We need 480 guides a year, each for a pair of carbon brushes that hang from a rotating aluminium disc and run on a track 27.8 mm below it.

The brushes are 16 × 6.3 mm in section with square edges. They stand side by side along the radius, 16.1 mm between centres, with the middle of the pair 138 mm from the shaft axis. Springs push each down with 8 N, and they must slide freely through 4 mm of wear without rocking. A new brush has its full section from 10 mm above the track upward. Friction pulls the pair sideways with 2 × 8 × 0.25 = 4 N. Separate ropes carry the current, but the brushes get hot.

The disc is 6 mm thick. It has a 10 mm notch for the brushes, open to the rim, and M4 through threads abreast of the middle of the pair, 14 mm either side of the brush line. For service a flat spanner must free the guide from below, so that it slides out with its brushes. Stay between radius 108 and 164 mm.

Two square-edged brushes need a pocket with sharp corners. A milling cutter leaves a radius there, so the block is milled first and the pocket is then broached. Brass cuts cleanly for this, and passes brush heat up into the disc.

The pocket is 32.2 × 6.4 mm, which gives each brush 0.1 mm of play across its thickness. The box is 17 mm deep and ends 10.8 mm above the track. A new brush has its full section from 10 mm up and sinks as it wears, so the whole depth guides it throughout its life. The walls are 3.3 mm along the sides and 2.9 mm at the ends.

Ears 4 mm thick lie under the disc, 40 mm across. With the 6 mm disc they make 10 mm, the length of a standard M4 screw. The hexagon heads, 7 mm across flats, stand 4 mm clear of the box, so a flat spanner gets round them. The box spans radius 119 to 157 mm.

The part in OpenSCAD (millimetres):

```openscad
// Brush holder. A box for two brushes, screwed by its ears under the disc at z = 0.
// The origin is the middle of the pair, 138 mm from the shaft axis; x runs along the radius.

$fn = 96;
eps = 0.01;

CLEAR_4 = 4.5;
BRUSH_W = 16;
BRUSH_T = 6.3;
BRUSH_PLAY = 0.1;
// unscrewed by a flat spanner, it slides out of the notch with its brushes
HOLDER_L = 38;
HOLDER_W = 13;
HOLDER_H = 17;
HOLDER_EARS = 40;
HOLDER_EAR_T = 4;
HOLDER_PITCH = 28;
HOLDER_POCKET = [2 * (BRUSH_W + BRUSH_PLAY), BRUSH_T + BRUSH_PLAY];
EAR_R = 4;

// A centred profile, extruded down from z = 0
module under(h) {
    translate([0, 0, -h])
        linear_extrude(h)
            children();
}

module holder() {
    difference() {
        union() {
            under(HOLDER_EAR_T)
                offset(r = EAR_R)
                    square([HOLDER_L - 2 * EAR_R, HOLDER_EARS - 2 * EAR_R], center = true);
            under(HOLDER_H)
                square([HOLDER_L, HOLDER_W], center = true);
        }
        translate([0, 0, eps])
            under(HOLDER_H + 2 * eps)
                square(HOLDER_POCKET, center = true);
        for (y = [-1, 1] * HOLDER_PITCH / 2)
            translate([0, y, -HOLDER_EAR_T - eps])
                cylinder(h = HOLDER_EAR_T + 2 * eps, d = CLEAR_4);
    }
}

holder();
```
